In a robot's scanning gantry, a stepper motor stands shaft down above a toothed-belt pulley that its own shaft is too short to reach, and this part carries the torque down. Measured up from its lower end, it sits in an 8 × 16 × 5 mm ball bearing at 0 to 5 mm, carries an 8 mm bore pulley from 19.5 to 35 mm with the belt's centre at 24, and takes the motor's 5 mm flatted shaft, which hangs from the motor's face at 70 down to 46. The belt pulls sideways with up to 250 N, torque reaches 0.5 N m in both directions, this part must enter from above through a 22 mm bore, and four are made a year.

A bearing below and the motor's own bearing above share the belt's pull, so the piece is a stem with a socket on top.

- **Stem:** 8 mm, to suit bearing and pulley, and 40 mm long. Between bearing and motor face the belt bends it with 3.66 N m at most; over 50 mm³ that is 73 MPa.
- **Socket:** 16 mm outside, 22 mm long, which passes the 22 mm bore. Its 5.02 mm hole is 17 mm deep, so it grips 16 mm of motor shaft and leaves 1 mm free at the bottom.
- **Cross hole:** M3, at 54 mm, for a set screw on the motor shaft's flat. It drives in both directions without slip.

Stainless 303 turns cleanly and needs no plating on the bearing seat. The piece is turned in line, the socket reamed, and the stem ground for a light press in the bearing.

CAD program (CadQuery, mm):

```python
"""Drive shaft."""

import cadquery as cq

LEAD_IN = 0.5
JOURNAL_FIT = 0.006
SHAFT_D = 8
SHAFT_L = 62
SHAFT_HUB_D = 16
SHAFT_HUB_L = 22
SHAFT_BORE = 5.02
SHAFT_BORE_L = 17
SHAFT_SCREW_Z = 54

c, r, hub = LEAD_IN, (SHAFT_D + JOURNAL_FIT) / 2, SHAFT_HUB_D / 2

shaft = (
    cq.Workplane("XZ")
    .polyline([
        (0, 0),
        (r - c, 0),
        (r, c),
        (r, SHAFT_L - SHAFT_HUB_L),
        (hub, SHAFT_L - SHAFT_HUB_L),
        (hub, SHAFT_L - c),
        (hub - c, SHAFT_L),
        (0, SHAFT_L),
    ])
    .close()
    .revolve(360, (0, 0), (0, 1))
)

bore = (
    cq.Workplane("XY", origin=(0, 0, SHAFT_L))
    .circle(SHAFT_BORE / 2)
    .extrude(-SHAFT_BORE_L)
)
screw = (
    cq.Workplane("YZ", origin=(0, 0, SHAFT_SCREW_Z))
    .circle(3 / 2)
    .extrude(SHAFT_HUB_D)
)

result = shaft.cut(bore).cut(screw)
```
